- Cross-member of a suction tool that hangs on a line: it carries the pump and ties the tool's four rods together.
- Datum: the tool's axis.
- Rods: 25.4 mm, at 285 mm radius, every 90°, above and below the part; M12 studs pass through and clamp it.
- Pump: centred at (26, −8) mm, standing on top. It has a 64 mm boss that reaches 9 mm down, and four M6 screws from below on a 160 mm circle, the first at 20° from the x axis.
- Pipe from below: 12 mm flange under the boss, with two M6 x 20 thumb screws 96 mm apart, on a line at 65° from the x axis.
- A small camera with an M16 stem looks down at (240, 0).
- The tool is drawn up through a hoop, so nothing may stand out past the rods by more than 2 mm.
- Pump and motor weigh about 10 kg; peak torque is 16 N m. Sea water.
- One a year.

Four rods and an off-centre pump suggest a cross with a round plate in it, not a full disc: water drains through, and hands reach the canister space below. I cut it from one piece of 5052 sheet, which stands up to sea water, and paint it. The rods, studs and screws are stainless and would eat into it where they touch bare metal, so they are bedded in jointing paste, and the thumb screws are greased each time.

The arms are 36 mm wide, enough to leave 9 mm on each side of the camera's 17.5 mm hole. The round plate is 270 mm across and centred on the pump, not on the tool. Its 64.6 mm hole takes the pump's boss and so locates the pump.

The thickness is 9.53 mm. The load of 10 kg would need less, but the pipe's thumb screws are undone often and turn straight into the plate, so I want more than one and a half diameters of M6 thread. The plate has that, but the 20 mm screws, less the 12 mm flange, fill only 8 mm of it, 1.3 diameters. That still holds: 2 N m by hand pulls about 2 / (0.2 × 0.006) = 1700 N, or 17 MPa on some 100 mm² of thread, and 5052 shears at about 140 MPa. Longer screws are no cure, as past 9.5 mm they would meet the pump. The boss, 9 mm long, also stays just above the lower face, so the pipe's flange seals on flat plate.

The arm ends are trimmed to 299.2 mm radius, 1.5 mm outside the rods, and leave no ledge to catch under the hoop.

The part in OpenSCAD (millimetres):

```openscad
// Pump spider.

$fn = 360;

T10 = 9.53;
CLEAR_6 = 6.6;
CLEAR_12 = 13.5;
CLEAR_16 = 17.5;
BAR = 25.4;
ROD_R = 285;
OUTLET_AT = [112, -48];
JAR_CAMERA_AT = [240, 0];
OFFSET_TURN = 155;
SPOOL_OFFSET = 95;
SPOOL_SCREWS = 96;
PUMP_AT = OUTLET_AT + polar(SPOOL_OFFSET, OFFSET_TURN);
PUMP_PLATE = 270;
PUMP_ARM = 36;
PUMP_BOSS = 64;
PUMP_FOOT_PCD = 160;
eps = 0.01;

function polar(radius, angle) = radius * [cos(angle), sin(angle)];

function ring(diameter, count, start = 0) =
    [for (k = [0 : count - 1]) polar(diameter / 2, start + 360 * k / count)];

module holes(points, diameter) {
    for (p = points)
        translate([p[0], p[1], -eps])
            cylinder(d = diameter, h = T10 + 2 * eps);
}

ROD_HOLES = ring(2 * ROD_R, 4);

module spider_arms(wide) {
    intersection() {
        union()
            for (turn = [0, 90])
                rotate(turn)
                    hull()
                        for (x = [-ROD_R, ROD_R])
                            translate([x, 0])
                                circle(d = wide);
        circle(r = ROD_R + BAR / 2 + 1.5);  // no ledge to catch under the hoop
    }
}

PUMP_FEET = ring(PUMP_FOOT_PCD, 4, OFFSET_TURN + 45);

difference() {
    linear_extrude(height = T10) {
        spider_arms(PUMP_ARM);
        translate(PUMP_AT)
            circle(d = PUMP_PLATE);
    }
    holes(ROD_HOLES, CLEAR_12);
    translate(PUMP_AT) {
        holes([[0, 0]], PUMP_BOSS + 0.6);
        holes(PUMP_FEET, CLEAR_6);
        holes(ring(SPOOL_SCREWS, 2, OFFSET_TURN + 90), 6);
    }
    holes([JAR_CAMERA_AT], CLEAR_16);
}
```
